- Purpose: close the side of four slag hoppers under a laser cutter's table, so that slag drops into the trays and fume is drawn off instead of leaking out.
- Datum: x from the machine's centre, y from the door face, z from the floor.
- Girder: inner face at x 808, underside at z 400.
- Hopper plates end at x 805.
- Cross tubes, 100 square, at z 115 to 215: three pass through at y 1185, 1945 and 2705. Two more bound the hoppers, with faces at y 475 and 3415.
- Four trays, centred at y 805, 1565, 2325 and 3085, slide out sideways. Their highest edge is at z 95, and the inside of their end wall at x 810.
- Tray runners: top at z 115. Each pair leaves 436 clear between them.
- Load: own weight and sliding slag. Hot slag and dust, two shifts.
- 600 a year.

The slot between hopper plates and girder is only 3 wide, so this is a flat sheet: S235, 2 thick, laser-cut, with 1 left for the plates' ends. One piece, 2938 long, closes all four hoppers.

It laps the girder's inner face by 40, up to z 440, which gives the weld a flat seat. The lower edge lies level with the runners' tops at z 115. Three notches, 102 wide and 101 high, clear the cross tubes by 1 at each side and above.

A straight lower edge would leave a gap of 20 over each tray, where slag could jump out. Four tongues, 434 wide, therefore reach down between the runners to z 96. The trays still slide out beneath them with 1 to spare. The sheet's outer face is at x 808 and the tray's end wall begins at 810, so slag running down the sheet lands in the tray.

It is welded to the girder before stress relief and painted with the bed.

The part in FreeCAD (millimetres):

```python
"""Hopper side.

x runs from the middle of the sheet's thickness, which lies 807 from the machine's centre on either side; y and z are the machine's.
"""

import FreeCAD as App
import Part
from FreeCAD import Vector


def both(half):
    return (-half, half)


def about(middle, size):
    return (middle - size / 2, middle + size / 2)


def inset(span, by):
    return (span[0] + by, span[1] - by)


SHEET = 2  # thickness
SEAM = 1  # clearance to cross tubes, runners and trays
CABINET_Y = 375
BED_Y = (CABINET_Y, 4360)
BED_Z = 600  # top of girders
GIRDER = (150, 200, 6)
TUBE = 100
SILL_Z = 115
BAY = 760
FRAMES = [BED_Y[0] + TUBE / 2 + BAY * k for k in range(6)]
BAYS = [y + BAY / 2 for y in FRAMES[:-1]]
CUT_BAYS = BAYS[:4]
TRAY_Y = 215
TRAY_Z = (20, 95)
RUNNER, RUNNER_Y = 25, TRAY_Y + 28


def block(x, y, z):
    return Part.makeBox(x[1] - x[0], y[1] - y[0], z[1] - z[0], Vector(x[0], y[0], z[0]))


side = block(both(SHEET / 2), inset((FRAMES[0], FRAMES[4]), TUBE / 2 + SEAM), (SILL_Z, BED_Z - GIRDER[1] + 40))
for y in FRAMES[1:4]:
    side = side.cut(block(both(SHEET), about(y, TUBE + 2 * SEAM), (SILL_Z, SILL_Z + TUBE + SEAM)))
side = side.multiFuse([
    block(both(SHEET / 2), about(y, 2 * (RUNNER_Y - RUNNER - SEAM)), (TRAY_Z[1] + SEAM, SILL_Z))
    for y in CUT_BAYS
])

result = side.removeSplitter()
Part.show(result)
```
